This piece joins a patch panel's front plate to its boards, cables and cover. Datum: panel's front face y = 0, lower edge z = 0, middle x = 0; mm.

- Front plate: rear face at y 1.5; a ledge 210 wide, top at z 1.5, reaching y 15, for a permanent joint. The bend between them has an inside radius of 1.2.
- Two boards, undersides at z 9.5, M3 screws at x ±15.9, ±47.7, ±79.5 and y 28, 50. They take punch-down blows.
- Twelve cables, 5.5 to 7.5 across, at 15.9 pitch from x -82.95, enter level at the rear. Each needs a tie point. Together they weigh 50 N.
- Six clamps at y 66, one M3 screw each, x -75 to 84 at 31.8 pitch; they press cable screens on this piece, which must conduct there.
- Cover sides press outward at x ±108, z 7.5.
- Latch pivots at (±102, 86.5); M4 earth point at (-101, 101).
- At most 220 wide, 120 deep.
- 30,000 a year, dry indoors.

Boards want a low floor; cables want a higher one, with space below for screw ends. So one sheet steps up: floor top at z 3, riser at y 58, shelf top at z 13, ending at y 108.

Galvanised steel DX51D, 1.5 thick, comes from a progressive die. Powder is masked where screens and earth parts touch, and the zinc protects those spots. Low side walls, 216 apart inside, take the cover's pressure.

Each cable gets a T-shaped tongue cut from the shelf, with a stem 4.2 wide and a head of 7.5 that keeps the tie on. The windows leave webs of 2.9.

A clamp screw would have only 1.5 of thread in the sheet, so collars 1.3 deep are drawn below and tapped. Standoffs, pivots and the earth nut clinch into plain holes.

Cable weight at the rear edge bends the 60 left beside the windows: 50 x 17 / 22.5 = 38 MPa.

The model, in CadQuery:

```python
"""Chassis."""

import cadquery as cq

SHEET, BEND_R = 1.5, 1.2
BEND_OUT = SHEET + BEND_R
CORNER_R = 3
DEPTH = 108
FLANGE_W = 210
FLOOR_Z = SHEET
FLOOR_NOTCH = (FLANGE_W + 1, BEND_OUT + 0.2)  # clears the flange's bend
WALL_X, WALL_Y, WALL_TOP, WALL_CORNER = 109.5, (SHEET, 61.5), 14.5, 1.5
RISER_W, RISER_Y = 200, 58
RELIEF = (RISER_W + 4, RISER_Y - 2.5)  # outer width and front end of the reliefs beside the riser
SHELF_W, SHELF_Y, SHELF_Z = 216, 66, 13
TIE_WINDOW, TIE_Y, TIE_SHIFT = (13, 11), 91, 4.5
TIE_STEM, TIE_HEAD, TIE_R = (4.2, 4), (7.5, 3), 0.75  # a T-shaped tongue in each window takes a cable tie
SHELF_HOLE_D, SHELF_HOLES_AT = 3, [(side * 103.5, 75) for side in (-1, 1)]
STANDOFF_D = 4.2
CLINCH_D = 5.4
CLAMP_Y, COLLAR_THREAD, COLLAR_H = 66, 3, 1.3  # tapped collars under the shelf take the clamps' screws
PITCH, PORTS = 15.9, 6
BLOCK_X = [side * PORTS * PITCH / 2 for side in (-1, 1)]
PORT_X = [(n - (PORTS - 1) / 2) * PITCH for n in range(PORTS)]
ALL_PORT_X = [block + port for block in BLOCK_X for port in PORT_X]
PAIR_X = [-2 * PITCH, 0, 2 * PITCH]  # between the ports of each pair: the boards' screws
CABLE_X = [x + TIE_SHIFT for x in ALL_PORT_X]  # a cable runs straight in over its tongue, beside the middle of its port
CLAMPS_AT = [(x + PITCH / 2, CLAMP_Y) for x in CABLE_X[::2]]
SCREW_Y = (28, 50)
STANDOFF_AT = [(block + x, y) for block in BLOCK_X for x in PAIR_X for y in SCREW_Y]
LATCHES_AT = [(side * 102, 86.5) for side in (-1, 1)]
EARTH_AT = (-101, 101)
BACK = (True, False, False)


def mirrored(half):
    """An outline from its right half."""
    return half + [(-x, *rest) for x, *rest in reversed(half)]


def tie_window():
    """Corners of a window round its tongue."""
    stem, neck = TIE_STEM[0] / 2, TIE_STEM[1]
    head, side = TIE_HEAD[0] / 2, TIE_WINDOW[0] / 2
    return mirrored([(head, neck + TIE_HEAD[1]), (head, neck), (stem, neck), (stem, 0), (side, 0), (side, TIE_WINDOW[1])])


def edge_at(y, z):
    """Selector of the riser's edge through a point of its section."""
    return cq.selectors.NearestToPointSelector((0, y, z))


wall_length = WALL_Y[1] - WALL_Y[0]
floor_top, shelf_under = FLOOR_Z + SHEET, SHELF_Z - SHEET

inside = (
    cq.Workplane("XY", origin=(0, WALL_Y[0], floor_top))
    .box(2 * (WALL_X - SHEET), wall_length, WALL_TOP - floor_top, centered=BACK)
    .edges("|Y and <Z")
    .fillet(BEND_R)
)
channel = (
    cq.Workplane("XY", origin=(0, WALL_Y[0], FLOOR_Z))
    .box(2 * WALL_X, wall_length, WALL_TOP - FLOOR_Z, centered=BACK)
    .edges("|Y and <Z")
    .fillet(BEND_OUT)
    .cut(inside)
    .edges("|X and >Y and >Z")
    .fillet(WALL_CORNER)
    .cut(cq.Workplane("XY", origin=(0, 0, FLOOR_Z)).box(*FLOOR_NOTCH, SHEET, centered=BACK))
    .cut(cq.Workplane("XY", origin=(0, RELIEF[1], FLOOR_Z)).box(*RELIEF, SHEET, centered=BACK))
)

riser_back = RISER_Y + SHEET
riser = (
    cq.Workplane("YZ")
    .polyline([
        (RELIEF[1], FLOOR_Z), (riser_back, FLOOR_Z), (riser_back, shelf_under), (SHELF_Y, shelf_under),
        (SHELF_Y, SHELF_Z), (RISER_Y, SHELF_Z), (RISER_Y, floor_top), (RELIEF[1], floor_top),
    ])
    .close()
    .extrude(RISER_W / 2, both=True)
    .edges(edge_at(riser_back, FLOOR_Z) + edge_at(RISER_Y, SHELF_Z))
    .fillet(BEND_OUT)
    .edges(edge_at(RISER_Y, floor_top) + edge_at(riser_back, shelf_under))
    .fillet(BEND_R)
)

shelf = (
    cq.Workplane("XY", origin=(0, SHELF_Y, shelf_under))
    .box(SHELF_W, DEPTH - SHELF_Y, SHEET, centered=BACK)
    .edges("|Z and >Y")
    .fillet(CORNER_R)
    .edges("|Z and <Y")
    .fillet(WALL_CORNER)
)
window = (
    cq.Workplane("XY", origin=(0, 0, shelf_under))
    .polyline(tie_window())
    .close()
    .extrude(SHEET)
    .edges("|Z")
    .fillet(TIE_R)
)
for x in CABLE_X:
    shelf = shelf.cut(window.translate((x, TIE_Y, 0)))

collars = (
    cq.Workplane("XY", origin=(0, 0, shelf_under - COLLAR_H))
    .pushPoints(CLAMPS_AT)
    .circle((COLLAR_THREAD + SHEET) / 2)
    .extrude(COLLAR_H)
)

chassis = channel.union(riser).union(shelf).union(collars)
for places, d in ((STANDOFF_AT + LATCHES_AT, STANDOFF_D), (SHELF_HOLES_AT, SHELF_HOLE_D), ([EARTH_AT], CLINCH_D),
                  (CLAMPS_AT, COLLAR_THREAD)):
    chassis = chassis.cut(cq.Workplane("XY").pushPoints(places).circle(d / 2).extrude(WALL_TOP))

result = chassis
```
